A knob turns this nut, and the nut raises or lowers a stainless stem that cannot turn; clockwise must lower it. Heights start at the floor of the bonnet's pocket. Below the floor is an 18 mm bore, 4.8 mm long, and a cross pin that rises to −5.3 mm. Two 18 × 32 × 1.5 mm thrust washers lie at 0 and 5.7 mm and must keep the nut captive with 0.2 mm of end play; a ring of 18.1 mm bore follows up to 16.2 mm. The stem's M12 × 1.75 thread reaches 10.4 mm shut and 20.4 mm open, and its 11.96 mm guide rises to −2.8 mm. The knob's 18 mm bore runs from 17.2 to 33.2 mm, where a cap closes it; a set screw brings in a 4 mm dog, 3 mm long, at 27.2 mm. Loads are 3.5 kN either way and 5 N m. Output is 1,200 a year.

Brass C360 runs on a greased stainless thread without seizing and cuts freely, so the sleeve is turned from brass bar. Since the stem cannot turn, a clockwise nut lowers it only with a left-hand thread.

Both journals are 17.94 mm, for 0.06 mm of clearance in the 18 mm bores. The collar between them is 26 mm across and 4 mm thick: the 4.2 mm between the washers, less the end play. Undercuts of 17.5 mm beside it let the washers lie flat.

The thread starts 2.5 mm up, behind a 13 mm counterbore that takes the stem's guide when open. It ends at 29 mm of the 37.5 mm length, below the cross hole. The 10.2 mm bore runs right through, so chips fall out when it is tapped.

The dog enters a 4.1 mm hole, countersunk to 5 mm to seat the screw's shoulder. It pushes about 7 mm from the axis, so at 5 N m it carries 5 / 0.007 = 710 N.

The model, in OpenSCAD:

```openscad
// Drive sleeve. z = 0 is its lower end, 4.3 mm below the floor of the bonnet's pocket when the valve is shut.

$fn = 96;

BODY_TOP = 84;
NIP = 0.3;  // gap between the valve's body and the bonnet
THREAD_D = 12;
PITCH = 1.75;
PLAY = 0.06;
BREAK = 0.5;
JOURNAL_D = 18;
WASHER_T = 1.5;
BONNET_T = 12;
SPIGOT_L = 6;
COLLAR_D = 26;
COLLAR_T = 4;
UNDERCUT_D = 17.5;  // lets the washers lie flat on the collar
UNDERCUT_W = 0.9;
SLEEVE_CBORE_D = 13;
SLEEVE_CBORE_L = 2.5;
NUT_TOP = 29;  // the thread ends below the set screw
NUT_CORE = floor(10 * (THREAD_D - PITCH)) / 10;
DOG_HOLE = 4.1;  // takes the set screw's dog
DOG_SEAT = 5;  // seats its shoulder
RETAINER_AT = 30;
KNOB_H = 45.5;
KNOB_GAP = 2;
SET_Z = 36;
CAP_PROUD = 0.5;
CAP_T = 4;
BONNET_Z = BODY_TOP + NIP;
WASHER_Z = BONNET_Z + RETAINER_AT - WASHER_T;
SLEEVE_Z = WASHER_Z - COLLAR_T - SPIGOT_L;  // shut, the collar is pushed up against the upper washer
KNOB_Z = BONNET_Z + BONNET_T + KNOB_GAP;
CAP_FLOOR = KNOB_H + CAP_PROUD - CAP_T;
SLEEVE_L = KNOB_Z + CAP_FLOOR - SLEEVE_Z;
DOG_AT = KNOB_Z + SET_Z - SLEEVE_Z;

shank = JOURNAL_D - PLAY;
eps = 0.01;

module turned_sleeve() {
    collar_top = SPIGOT_L + COLLAR_T;
    rotate_extrude()
        polygon([
            // outside, from the bottom up
            [SLEEVE_CBORE_D / 2, 0],
            [shank / 2 - BREAK, 0],
            [shank / 2, BREAK],
            [shank / 2, SPIGOT_L - UNDERCUT_W],
            [UNDERCUT_D / 2, SPIGOT_L - UNDERCUT_W],
            [UNDERCUT_D / 2, SPIGOT_L],
            [COLLAR_D / 2, SPIGOT_L],
            [COLLAR_D / 2, collar_top],
            [UNDERCUT_D / 2, collar_top],
            [UNDERCUT_D / 2, collar_top + UNDERCUT_W],
            [shank / 2, collar_top + UNDERCUT_W],
            [shank / 2, SLEEVE_L - BREAK],
            [shank / 2 - BREAK, SLEEVE_L],
            // bore, from the top down
            [NUT_CORE / 2, SLEEVE_L],
            [NUT_CORE / 2, NUT_TOP],
            [THREAD_D / 2, NUT_TOP],
            [THREAD_D / 2, SLEEVE_CBORE_L],
            [SLEEVE_CBORE_D / 2, SLEEVE_CBORE_L]
        ]);
}

// Countersunk hole along +y, from the axis out through the wall
module dog_hole() {
    sink = (DOG_SEAT - DOG_HOLE) / 2;
    rotate([-90, 0, 0]) {
        cylinder(d = DOG_HOLE, h = shank / 2 + eps);
        translate([0, 0, shank / 2 - sink])
            cylinder(r1 = DOG_HOLE / 2, r2 = DOG_SEAT / 2 + eps, h = sink + eps);
    }
}

difference() {
    turned_sleeve();
    translate([0, 0, DOG_AT]) dog_hole();
}
```
